This part holds one side of a stack of live bars in an indoor busway section 570 mm long, and passes the stack's heat to two covers. Measure x outward from its face on the stack, y from mid-length, z from mid-height.

A pad 54 high and 566 long presses that face with 7 N per mm of length, permanently. A short circuit adds 31 N/mm. About 95 W per metre arrives through the pad. The covers lie at z ±30.5, with 5.2 mm rivet holes at x 15.25 and y 0, ±76, ±172 and ±222. The stack's thickness varies a little, and the part must follow it. At y ±36 an insulator 48 mm long crosses the top, from x 0.5 outward and down to z 24.75. Washers near the ends begin at x 28.75. One fitter lifts the section, so weight counts. We need 3,000 a year.

The section is constant apart from the crossings, has to conduct heat and should be light, so it's a 6063-T6 extrusion, sawn to 570 mm.

The web is 4 mm thick. Under 31 + 7 N/mm it bends with 38 x 61/8 = 290 N mm per mm, which gives 109 MPa against a yield of about 170. The flanges are 3 mm thick and reach x 27.5, 1.25 short of the washers. They lie flat on the covers, which gives the heat a broad path.

Two notches, 48.5 long and 6 deep, let the insulators through with 0.25 mm of play. They remove the upper flange and 3 mm of web, so there the web must carry its load lengthwise to the whole section. That is the weak place, and a short-circuit test has to prove it.

The 14 rivet holes are drilled through the covers' holes with the stack clamped, so the channel sits wherever that stack puts it.

The model, in build123d:

```python
"""Side channel."""

from build123d import *

LENGTH = 570
HEIGHT = 115
WEB_T = 2.5
LIP_OUT = 24.5
PROFILE_R = 0.4
CHANNEL_T, FLANGE_T, FLANGE_W, CHANNEL_R = 4, 3, 27.5, 2
RIVET_X = 28.5
RIVET_HOLE = 5.2
RIVET_ROWS = (0, 76, 172, 222)  # from the middle
BAR_T = 4
EARTH_T = 2
WRAP_T, BINDING_T = 0.5, 0.75
JOINT_T = 1
PAD_SET = 0.75
ROW_Y = 36
NOTCH_L, NOTCH_DEPTH = 48.5, 6  # a channel's flange is cut away where a live tab steps across it
END_Y = LENGTH / 2
INNER_H = HEIGHT - 2 * (LIP_OUT + WEB_T)
WRAPPED_T = BAR_T + 2 * WRAP_T
LEAF_T = JOINT_T - WRAP_T
STACK_PITCH = WRAPPED_T + LEAF_T
STACK_W = 3 * STACK_PITCH + WRAPPED_T
SIDE_X = (STACK_W + EARTH_T) / 2 + BINDING_T + PAD_SET
SIDE_NOTCHES = (-ROW_Y, ROW_Y)
RIVET_YS = sorted({way * y for y in RIVET_ROWS for way in (-1, 1)})


def extrusion_section(corners):
    with BuildSketch() as section:
        Polygon(*[(u, v) for u, v, _ in corners], align=None)
        for u, v, radius in corners:
            if radius:
                fillet(section.vertices().sort_by_distance((u, v, 0))[0], radius)
    return section.sketch


def channel_corners():
    """The side extrusion, each corner with its radius; the face that presses on the stack lies at 0."""
    top = INNER_H / 2
    half = [(CHANNEL_T, top - FLANGE_T, CHANNEL_R), (FLANGE_W, top - FLANGE_T, PROFILE_R), (FLANGE_W, top, PROFILE_R), (0, top, CHANNEL_R)]
    return half + [(u, -v, radius) for u, v, radius in reversed(half)]


notches = SIDE_NOTCHES

section = extrusion_section(channel_corners())
with BuildPart() as channel:
    extrude(Plane.XZ * section, END_Y, both=True)
    with Locations(*[(RIVET_X - SIDE_X, y) for y in RIVET_YS]):  # drilled through the covers' holes while the stack is clamped
        Hole(RIVET_HOLE / 2)
    with Locations(*[(FLANGE_W / 2, y, INNER_H / 2) for y in notches]):
        Box(2 * FLANGE_W, NOTCH_L, 2 * NOTCH_DEPTH, mode=Mode.SUBTRACT)

result = channel.part
```
